A 10.3 × 38 mm cartridge fuse is carried in and out of its live clips by this piece, by hand. Positions are (up, out) in mm from the holder's middle and the rail's face. It swings 80° on a 5 mm post at (−18.5, 38), until it meets a second 5 mm post at (−9.9, 53.8), and must stay there. The shut fuse is centred at (−4, 23). Clip legs grip it from 8.4 to 14.4 up and from −22.8 to −18.3; metal starts again at −24.45. The upper legs end 26.5 out. The lower ones end 25.3 out, and their flared mouth reaches up to −15.7. The window in the front, at 58 out, is 14 wide and runs from −14.5 to 16.5. A curved wall follows 39.7 from the pivot. Shutting takes up to 35 N. A 12 mm finger must not reach a cap still in its clip. 80,000 a year.

The carrier is a drawer in flame-retardant PA6, 13.6 mm wide in the 14 mm window. Its hood sweeps 39.4 mm from the pivot, just inside the curved wall, and keeps the window filled while the caps leave their clips.

A walled pocket holds the fuse between the two clips and ends 28.7 mm from the pivot, so it swings past the upper one. Below, a stirrup 5.6 mm wide passes between the clip legs. Its 1.2 mm foot fits between the fuse's end and the metal behind it.

The seat is 10.5 mm at the foot and widens by 0.6° a side, so one slide cores it and the fuse slides out. A 3 mm thick finger with a round nub snaps past the stop post and holds the drawer open. The handle is 17.4 mm wide. The mould parts in the middle plane, so the pivot bore narrows from 5.35 mm at each face to 5.2.

The model, in CadQuery:

```python
"""Fuse carrier. A drawer that keeps the fuse in a walled pocket and fills the window until both caps have left their clips."""

from math import radians, tan
import cadquery as cq

LOW_DRAFT = 0.6
PLAY = 0.2
MODULE = 17.8
NOSE = 22.5
HALF = MODULE / 2 - 0.05
HOLDER_FRONT = 58
SKIN = 1.3
CARRIER_HALF = 6.8
CARRIER_FACE = (-14.2, 4)
PIVOT = (-18.5, 38)
HUB = 7.8
POST = 5
SWEEP = NOSE - SKIN - PIVOT[0]
FUSE_D, FUSE_L, FUSE_CAP, FUSE_AT = 10.3, 38, 10, (-4, 23)  # IEC 60269 size 10 x 38
FUSE_FOOT, FUSE_SEAT, POCKET_START, POCKET_R = FUSE_AT[0] - FUSE_L / 2, FUSE_D + 0.2, -15.5, 28.7
FINGER, FINGER_SLOT, NUB = (2.3, 5.3), 1.6, (3.6, 34.6)  # detent finger (up from, to); its nub's diameter and how far out its centre lies
CLIP_W = 6


def span(x0, x1, y0, y1):
    """A rectangle between two x and two y."""
    return cq.Sketch().push([((x0 + x1) / 2, (y0 + y1) / 2)]).rect(abs(x1 - x0), abs(y1 - y0)).reset()


def disc(d, at):
    return cq.Sketch().push([at]).circle(d / 2).reset()


def pull_both(sketch, half):
    """Extrudes a sketch to both sides of the XY plane, narrowing by the draft."""
    return cq.Workplane("XY").placeSketch(sketch).extrude(half, taper=LOW_DRAFT).mirror("XY", union=True)


def fuse_seat(length=50):
    return cq.Solid.makeCone(
        FUSE_SEAT / 2,
        FUSE_SEAT / 2 + length * tan(radians(LOW_DRAFT)),
        length,
        cq.Vector(FUSE_FOOT, FUSE_AT[1], 0),
        cq.Vector(1, 0, 0),
    )


(lower, upper), front, axis = CARRIER_FACE, HOLDER_FRONT, FUSE_AT[1]
back, top, spine, rim = axis - CARRIER_HALF, axis + CARRIER_HALF, FINGER[1] + FINGER_SLOT, 1.5

pocket = span(POCKET_START, NOSE, back, top).face(disc(2 * POCKET_R, PIVOT), mode="i")  # swings past the upper clip
hood = span(spine, NOSE, top - 2.8, front + 1).face(disc(2 * SWEEP - 0.6, PIVOT), mode="i")
recess = span(spine + rim, NOSE, top + 0.5, front - 0.5).face(disc(2 * (SWEEP - rim) - 0.6, PIVOT), mode="i")
side = (
    span(lower, spine + rim, front - 1.2, front + 1.8)
    .face(disc(2 * (FINGER[0] - PIVOT[0]), PIVOT), mode="s")  # the face swings round the nose
    .face(span(*FINGER, NUB[1] - NUB[0] / 2, front))  # its nub snaps past the stop post and holds the carrier open
    .face(disc(NUB[0], (FINGER[0], NUB[1])))
    .face(pocket)
    .face(hood)
    .face(span(FUSE_FOOT, spine + rim, top - 2.8, top))
    .face(disc(HUB, PIVOT))
    .face(span(PIVOT[0] - 1.5, PIVOT[0] + 1.5, top, PIVOT[1]))
    .clean()
)
handle = cq.Sketch().polygon(
    [(upper, front), (16, front), (21, front + 1.5), (21, front + 3), (upper, front + 2.4), (upper, front)]
)
stirrup = span(FUSE_FOOT - 1.2, FUSE_FOOT + FUSE_L - FUSE_CAP, back, top)

# one recess on each side of a middle web
recesses = (
    cq.Workplane("XY")
    .placeSketch(recess)
    .extrude(CARRIER_HALF - rim / 2, taper=LOW_DRAFT)
    .translate((0, 0, -CARRIER_HALF))
    .mirror("XY", union=True)
)

# the bore for the post narrows from both sides to the middle
bore_r = (POST + 0.35) / 2
bore = (
    cq.Workplane("XZ", origin=(PIVOT[0], PIVOT[1], 0))
    .polyline(
        [
            (0, -CARRIER_HALF),
            (bore_r, -CARRIER_HALF),
            (bore_r - CARRIER_HALF * tan(radians(LOW_DRAFT)), 0),
            (bore_r, CARRIER_HALF),
            (0, CARRIER_HALF),
        ]
    )
    .close()
    .revolve(360, (0, 0), (0, 1))
)

result = (
    pull_both(side, CARRIER_HALF)
    .union(pull_both(handle, HALF - 0.15))
    .union(pull_both(stirrup, CLIP_W / 2 - PLAY))  # stirrup, between the jaws
    .cut(recesses)
    .cut(bore)
    .cut(cq.Workplane(obj=fuse_seat()))
)
```
